This part closes a matched pair of spindle bearings from below. The bearings are ground to give 150 N of preload once their inner rings touch, so it only has to bring them together squarely and stay put.

Measure down from the lower bearing's face. The spindle's M25 x 1 thread runs from 1 to 6 mm. The inner ring is 25 mm inside and 29 mm outside; the ring around it stands still and must not be touched. The housing's opening is 34.5 mm across, and a fixed cover lies 6.7 mm down. Tightening is from below, with a two-pin spanner of 2 mm pins. The spindle turns at 20 degrees a second in a greased, closed space. We need 200 a year.

The risk is a nut that touches the still ring or pulls the inner ring crooked. So its upper face has a raised land, 28.5 mm across and 0.4 mm high: it bears only on the 29 mm inner ring, and the rest of the nut stays 0.4 mm away. Land and thread are cut in one chucking, which keeps the land square to the thread.

The body is 33 mm across, 0.75 mm clear of the opening all round, and 6 mm thick over the land. That uses all 5 mm of the spindle's thread and leaves 0.7 mm above the cover.

There is no room for a hexagon, so two 2 mm holes, 2.5 mm deep on a 29 mm circle, take the spanner. They leave 1 mm of metal to the thread and 1 mm to the rim. I use free-cutting steel, blackened; the stress is low and the thread cuts cleanly.

Nothing in the nut's shape keeps it from working loose, and then the preload is lost. So it is set with low-strength thread locker: wipe both threads free of oil and grease first, and keep the locker off the bearing. The spanner still undoes it; a medium grade, on a thread this wide, could bend the spanner's 2 mm pins first.

The model, in OpenSCAD:

```openscad
// Preload nut. Z runs up from the underside, where the spanner goes in; the land's face, at Z = 6, meets the lower bearing.

$fn = 96;
eps = 0.01;

DRILL_POINT = 140;
BREAK = 0.3;
MAIN_ID = 25;
NUT_D = 33;
NUT_T = 6;
NUT_LAND = 0.4;
NUT_LAND_D = 28.5;
NUT_PIN_D = 2;
NUT_PIN_PCD = 29;
NUT_PIN_DEPTH = 2.5;

function point_length(d) = d / 2 / tan(DRILL_POINT / 2);

// Drills upwards from Z = 0; depth is to the full diameter.
module drill(d, depth) {
    rotate_extrude()
        polygon([
            [0, -eps],
            [d / 2, -eps],
            [d / 2, depth],
            [0, depth + point_length(d)]
        ]);
}

module nut_body() {
    shoulder = NUT_T - NUT_LAND;
    rotate_extrude()
        polygon([
            [MAIN_ID / 2, 0],
            [NUT_D / 2 - BREAK, 0],
            [NUT_D / 2, BREAK],
            [NUT_D / 2, shoulder - BREAK],
            [NUT_D / 2 - BREAK, shoulder],
            [NUT_LAND_D / 2, shoulder],
            [NUT_LAND_D / 2, NUT_T],
            [MAIN_ID / 2, NUT_T]
        ]);
}

difference() {
    nut_body();
    for (angle = [0, 180])
        rotate([0, 0, angle])
            translate([NUT_PIN_PCD / 2, 0, 0])
                drill(NUT_PIN_D, NUT_PIN_DEPTH);
}
```
